Round the opening in a mower's floor, a rubber bellows must be clamped so that hosed water stays out of the electronics. Take the opening's axis and the floor's underside as datum. A collar of 64 mm radius hangs from the floor, and the bellows covers it 0.9 mm thick. The bellows ends in a flat lip reaching 70 mm radius, 1.2 mm thick, with a bead on top at 69 mm radius. The bead is 1.7 mm high when free, seals when pressed to 1.0 against the floor, and then pushes back with 0.6 N per millimetre. The floor has six bosses for 2.9 mm screws on a 76 mm radius. The moving deck comes up to 8.5 mm below the floor. One is needed for each of 60,000 mowers a year.

Even squeeze matters more than force here. The bead pushes with 0.6 x 434 mm = 260 N in all, only 43 N a screw, but the ring must not bow between screws 80 mm apart.

The outer flange, 2.2 mm thick, bears on the floor itself. A step inside it forms a shelf 2.2 mm down, the lip's 1.2 plus the bead's 1.0. The squeeze is thus set by the mould and not by how hard the screws are driven.

Between shelf and flange a rib, 2 mm thick, runs right round and reaches 7 mm below the floor, 1.5 clear of the deck at its highest. With it the section has about 125 mm⁴, and the ring bows about 0.1 mm at mid span, so some 0.6 of the 0.7 mm squeeze is left.

Glass-filled PP is moulded for that stiffness, and it ignores water. The bore, 65.3 mm in radius, clears the rubber on the collar by 0.4.

The part in FreeCAD (millimetres):

```python
"""Bellows ring. It presses the bead of the bellows' upper lip to the chassis floor.
The z axis is the opening's axis, and the floor's underside lies at z = 108; DISC_Y, the opening's place in the mower, doesn't shift the ring."""

import math
import FreeCAD as App
import Part
from FreeCAD import Vector

FLOOR_Z = 108
DISC_Y = -143
SMALL = dict(d=2.9, pilot=2.3, clear=3.5, boss=6.0, length=9.5)


def polar(r, angle, at=(0, 0)):
    return at[0] + r * math.cos(math.radians(angle)), at[1] + r * math.sin(math.radians(angle))


def turned(profile):
    """The section (r, z) revolved about the z axis."""
    points = [Vector(r, 0, z) for r, z in profile]
    section = Part.Face(Part.makePolygon(points + points[:1]))
    return section.revolve(Vector(0, 0, 0), Vector(0, 0, 1), 360)


def hole(d, z0, z1, at=(0, 0)):
    return Part.makeCylinder(d / 2, z1 - z0, Vector(at[0], at[1], z0))


COLLAR_D = 128
RING_CIRCLE = 76  # the screws of the ring that clamps the bellows
RING_SCREWS = [polar(RING_CIRCLE, a, (0, DISC_Y)) for a in range(0, 360, 60)]
SEAT_T = 2.2
BELLOWS_T = 0.9
UPPER_LIP = 70
LIP_T = 1.2
BEAD_FITTED = 1
RING_SHELF, RING_RIB_T, RING_DEPTH = FLOOR_Z - BEAD_FITTED - LIP_T, 2, 7  # a rib keeps the bellows' ring flat between its screws

bore, land, rim = COLLAR_D / 2 + BELLOWS_T + 0.4, UPPER_LIP + 0.6, RING_CIRCLE + 5
rib = [(land, RING_SHELF - SEAT_T), (land + 0.1, FLOOR_Z - RING_DEPTH), (land + RING_RIB_T + 0.1, FLOOR_Z - RING_DEPTH), (land + RING_RIB_T + 0.3, FLOOR_Z - SEAT_T)]
ring = turned([(bore + 0.1, RING_SHELF - SEAT_T), *rib, (rim - 0.1, FLOOR_Z - SEAT_T), (rim, FLOOR_Z), (land + 0.1, FLOOR_Z), (land, RING_SHELF), (bore, RING_SHELF)])
ring = ring.cut([hole(SMALL["clear"], FLOOR_Z - SEAT_T, FLOOR_Z, (x, y - DISC_Y)) for x, y in RING_SCREWS])

result = ring
Part.show(result)
```
